A belt tensioner needs the arm that carries its roller. The roller's axis and the housing's flat seat are the datum, with heights above the seat, toward the open back. The 10 mm roller reaches from 10.5 below the seat to 2.1 above it. It runs on a pin whose 4.03 mm end comes up from a shoulder at 2.2, and on bearings of 5 mm bore whose inner rings are 6 mm outside.

The seat begins 5.6 mm beneath the axis and runs down to 23.8, in a channel 8.6 mm wide. On the side away from the wall, the belt's pocket cuts the seat off on a slant: its edge lies 1.8 mm from the centre line at the upper end, and 3.5 mm from it at 12.9 beneath the axis. Nothing but screw heads may stand higher than 5.5. A screw in the side wall pushes the arm 7.2 mm beneath the axis, at height 2.7. The roller must shift 0.8 mm either way and then stay put under 40 N of belt force, which acts sideways at 4.2 below the seat. Production is 2,000 a year.

Belt force acts well below the arm and tries to tip it, so the arm must lie flat on its seat and hold the pin stiffly. I mill it from free-cutting steel, three times as stiff as aluminium and a firm grip for a pressed pin. It is 7 mm wide and 5.4 thick.

Over the roller the underside is cut away, leaving a nose 2.9 mm thick. Its twist is about 40 x 8.1 = 325 Nmm, or some 22 MPa. A 6 mm boss under the nose, 0.3 high, faces only the bearing's inner ring.

The arm pivots on an M3 screw 19.5 mm beneath the roller. A second M3 screw, at 10 mm, passes a slot with 0.4 mm of play either way. At the roller that becomes 0.4 x 19.5 / 9.5 = 0.8 mm. The wall screw meets the full thickness just below the nose. Once the belt is taut, both screws clamp the arm flat.

The part in FreeCAD (millimetres):

```python
"""Idler arm. Its nose reaches over the roller; the boss under it meets only the bearing's inner ring."""

import FreeCAD as App
import Part
from FreeCAD import Vector

LAY_FRONT = (4, 8, 3)
OUTPUT_BELT = (144, 12)
BELT_PLAY = 0.6
LAY_Y = 13.3
GUIDE_T = 0.4
GUIDE_HUB = (6.4, 0.3)
LAY_PINION_Y = LAY_Y + LAY_FRONT[2] + GUIDE_HUB[1] + GUIDE_T
LAY_PINION_L = OUTPUT_BELT[1] + BELT_PLAY
ARM_Y, ARM_T, ARM_W, ARM_NOSE, ARM_BOSS_D = 27.5, 5.4, 7, (5.5, 2.9), 6  # the nose's length and thickness
ARM_SCREWS = [Vector(0, -10, 0), Vector(0, -19.5, 0)]
ARM_HOLE_D = 3.2
ARM_SLOT_PLAY = 0.4
PIN_SPIGOT_D = 4
IDLER_FLOAT = 0.1
IDLER_L = LAY_PINION_L
PIN_SHOULDER = IDLER_L + IDLER_FLOAT


def wrap(a, b, r):
    """The outline round two circles of radius r, as a belt takes it."""
    along = (b - a).normalize() * r
    side = Vector(along.y, -along.x, 0)
    return Part.Face(Part.Wire([
        Part.LineSegment(a + side, b + side).toShape(),
        Part.Arc(b + side, b + along, b - side).toShape(),
        Part.LineSegment(b - side, a - side).toShape(),
        Part.Arc(a - side, a - along, a + side).toShape(),
    ]))


def sideways(at, play, width):
    """A slot that lets a round thing shift by play to the left and right."""
    return wrap(at - Vector(play, 0, 0), at + Vector(play, 0, 0), width / 2)


def arm_outline():
    return wrap(Vector(0, 0, 0), ARM_SCREWS[1], ARM_W / 2)


ARM_BOSS_Z, ARM_NOSE_Z = LAY_PINION_Y + PIN_SHOULDER - ARM_Y, ARM_T - ARM_NOSE[1]

arm = arm_outline().extrude(Vector(0, 0, ARM_T))
arm = arm.cut(Part.makeBox(2 * ARM_W, 2 * ARM_NOSE[0], ARM_NOSE_Z, Vector(-ARM_W, -ARM_NOSE[0], 0)))
boss = Part.makeCylinder(ARM_BOSS_D / 2, ARM_NOSE_Z - ARM_BOSS_Z, Vector(0, 0, ARM_BOSS_Z))
arm = arm.fuse(boss).removeSplitter()
arm = arm.cut(Part.makeCylinder(PIN_SPIGOT_D / 2, ARM_T))
arm = arm.cut(Part.makeCylinder(ARM_HOLE_D / 2, ARM_T, ARM_SCREWS[1]))
arm = arm.cut(sideways(ARM_SCREWS[0], ARM_SLOT_PLAY, ARM_HOLE_D).extrude(Vector(0, 0, ARM_T)))

result = arm
Part.show(result)
```
